- Keeps glue and dust off the guides and belt under a moving table.
- Datum: centre line and rail seat.
- It spans 536 mm between two end plates. Their M2.5 screws are 49 each side of the centre line, 22 above the seat. Nothing may support it in between.
- The carriage runs below it: its top is at 22 and reaches 45 each side.
- The carriage's wings pass outwards at heights of 10.5 to 15. Outside, its risers start 53.5 from the centre line.
- The table's underside passes at 36.
- Load: its own weight and an occasional touch.
- 300 a year; indoor use, wiped clean.

A long strip held only at its ends needs stiff edges, so it is extruded in 6063-T6, sawn, tapped and painted.

The roof is 2 thick, from 23 to 25, which leaves 1 mm over the carriage. Each edge thickens to a 6 x 6 rib that takes the M2.5 end threads. A 2 mm skirt then drops to 16, so the wings pass 1 mm below it. The cover is 104 wide and clears the risers by 1.5 mm each side.

With I about 897 mm⁴ it sags 5 x 0.0071 x 536⁴ / (384 x 70,000 x 897) = 0.12 mm under its own weight. A push of about 17 N at mid-length would bring it down on the carriage. That is accepted for a cover nobody should lean on.

The model, in CadQuery:

```python
"""Y cover."""

import cadquery as cq


def pm(half, middle=0):
    return (middle - half, middle + half)


def grid(firsts, seconds):
    return [(a, b) for a in firsts for b in seconds]


PITCH = {2.5: 0.45, 3: 0.5, 4: 0.7, 5: 0.8, 6: 1}
COVER_Z = 23
Y_BODY_L = 536
Y_COVER_W = 104
Y_SKIRT_Z = 16
Y_TOP = 25
Y_END = Y_BODY_L / 2
Y_COVER_PORTS = grid(pm(49), [22])


def holes(body, d, points, x, depth):
    """Blind holes from the end face at x towards the middle."""
    length = -depth if x > 0 else depth
    tools = cq.Workplane("YZ", origin=(x, 0, 0)).pushPoints(points).circle(d / 2).extrude(length)
    return body.cut(tools)


def tapped(body, size, points, x, depth):
    """Blind threads; the tap drill runs three pitches deeper."""
    pitch = PITCH[size]
    body = holes(body, size, points, x, depth)
    return holes(body, size - pitch, points, x, depth + 3 * pitch)


def mirrored(half):
    """The corners of a symmetric outline from those of its right half."""
    return [*half, *((-p[0], *p[1:]) for p in reversed(half))]


edge = Y_COVER_W / 2
half = [(edge - 6, COVER_Z, 0.5), (edge - 6, 19, 1), (edge - 2, 19, 0.5), (edge - 2, Y_SKIRT_Z), (edge, Y_SKIRT_Z), (edge, Y_TOP, 2)]
corners = mirrored(half)

cover = cq.Workplane("YZ").polyline([p[:2] for p in corners]).close().extrude(Y_END, both=True)
for y, z, radius in (p for p in corners if len(p) == 3):
    cover = cover.edges("|X").edges(cq.selectors.NearestToPointSelector((0, y, z))).fillet(radius)

cover = tapped(cover, 2.5, Y_COVER_PORTS, Y_END, 9)
cover = tapped(cover, 2.5, Y_COVER_PORTS, -Y_END, 9)

result = cover
```
